The bell is the rotating top of an outrunner motor and carries a 732 mm propeller. Heights are from the top of the upper bearing's inner ring, which is 15.8 mm across.

- Magnet ring: 88 mm outside, 85 mm bore, top face at 6 mm, to be bonded on.
- Fixed parts below: coils and bearing housing reach 1.5 mm; the housing's bore is 21 mm.
- Shaft: 12 mm, with a 12.05 mm seat and a 14 mm head, 2 mm high, whose underside is at 10.8 mm.
- Propeller hub: flat seat at 13 mm, four M3 screws on a 20 mm circle that reach 8 mm below it. The shaft centres the hub.

It passes 2.5 N m and 75 N of lift, and turns at up to 3,400 rpm. The coils need air, and the rotor has to be balanced before assembly. Build 240 a year.

Ring, shaft and propeller must run on one axis, so this is a turned part first. Spigot and shaft bore are cut in one chucking from 6061-T6.

A 15.5 mm nose stands on the bearing's inner ring and clears the housing's bore. The disc starts at 3 mm, 1.5 mm above the coils. A spigot of 84.95 mm, 3 mm high, centres the magnet ring for bonding. The 12 mm bore grips the shaft's seat by 0.05 mm, and the shaft's head lies in a recess 0.2 mm below the hub's seat. Lift pulls the bell against that head.

Torque leaves through the four M3 threads in a 30 mm boss: 2.5 N m / 10 mm / 4 = 63 N a screw.

Outside the boss, twelve milled pockets leave a 2 mm floor and 2 mm ribs. Vents through the floor let air reach the coils. The pockets also hold the epoxy that balances the rotor. The part is anodised.

The part in build123d (millimetres):

```python
"""Bell. The top of the upper bearing's inner ring, where the brief's heights start, is at z = 25."""

import math
from build123d import *

LEAD_IN = 0.5
PLAY = 0.05
MOTOR_D = 88
SHAFT_D = 12
BEARING_W = 6
BEARING_Z = (5.5, 19)
SHAFT_HEAD = 14
SHAFT_HEAD_H = 2
YOKE_BORE, YOKE_Z, BELL_Z, BELL_FLOOR, BELL_RIM, BELL_TOP, BOSS_D, BELL_RIBS = 85, (10, 31), 28, 30, 33, 38, 30, 12
HUB_PCD = 20
CUT = Mode.SUBTRACT
LOW = (Align.CENTER, Align.CENTER, Align.MIN)


def post(d, z0, z1, spots=((0, 0),), mode=Mode.ADD):
    """Upright rounds, or holes."""
    with Locations(*[(x, y, z0) for x, y in spots]):
        Cylinder(d / 2, z1 - z0, align=LOW, mode=mode)


def outline(corners, plane=Plane.XY):
    """A sketch through corners (x, y) or (x, y, radius)."""
    with BuildSketch(plane) as sketch:
        with BuildLine():
            Polyline([c[:2] for c in corners], close=True)
        make_face()
        for x, y, radius in (c for c in corners if len(c) > 2):
            fillet(sketch.vertices().sort_by_distance((x, y, 0))[0], radius)
    return sketch.sketch


def half_section(*corners):
    """Radius and height of a turned piece's corners."""
    return outline(corners, Plane.XZ)


def level(z):
    return Plane.XY.offset(z)


def turn(angle, x, y=0):
    c, s = math.cos(math.radians(angle)), math.sin(math.radians(angle))
    return x * c - y * s, x * s + y * c


def circle_of(radius, count, first=0):
    return [turn(first + 360 * k / count, radius) for k in range(count)]


HUB_SCREWS = circle_of(HUB_PCD / 2, 4, 45)
BEARING_LIP = BEARING_Z[1] + BEARING_W
BELL_POCKET, BELL_VENT, BELL_RIB, VENT_RIB, BELL_NOSE = (17, 41), (20, 28), 2, 5, 15.5
SHAFT_SEAT = BELL_TOP - SHAFT_HEAD_H - 0.2


def bell_sectors(radii, rib, z):
    with BuildSketch(level(z)) as sketch:
        Circle(radii[1])
        Circle(radii[0], mode=CUT)
        for k in range(BELL_RIBS // 2):
            Rectangle(MOTOR_D, rib, rotation=360 / BELL_RIBS * k, mode=CUT)
        fillet(sketch.vertices(), 2.3)
    return sketch.sketch


def bell_profile():
    """The underside from the nose out, the top from the boss out, and the bore from above."""
    spigot, recess = (YOKE_BORE - PLAY) / 2, SHAFT_HEAD / 2 + 0.1
    underside = [(BELL_NOSE / 2, BEARING_LIP), (BELL_NOSE / 2, BELL_Z), (spigot - LEAD_IN, BELL_Z), (spigot, BELL_Z + LEAD_IN), (spigot, YOKE_Z[1]), (MOTOR_D / 2, YOKE_Z[1])]
    top = [(BOSS_D / 2, BELL_TOP), (BOSS_D / 2, BELL_RIM), (MOTOR_D / 2 - LEAD_IN, BELL_RIM), (MOTOR_D / 2, BELL_RIM - LEAD_IN)]
    return underside, top, [(recess, BELL_TOP), (recess, SHAFT_SEAT), (SHAFT_D / 2, SHAFT_SEAT), (SHAFT_D / 2, BEARING_LIP)]


underside, top, bore = bell_profile()
with BuildPart() as part:
    revolve(half_section(*underside, *top[::-1], *bore))
    extrude(bell_sectors(BELL_POCKET, BELL_RIB, BELL_FLOOR), BELL_RIM - BELL_FLOOR, mode=CUT)
    extrude(bell_sectors(BELL_VENT, VENT_RIB, BELL_Z), BELL_FLOOR - BELL_Z, mode=CUT)
    post(3, BELL_Z, BELL_TOP, HUB_SCREWS, CUT)

result = part.part
```
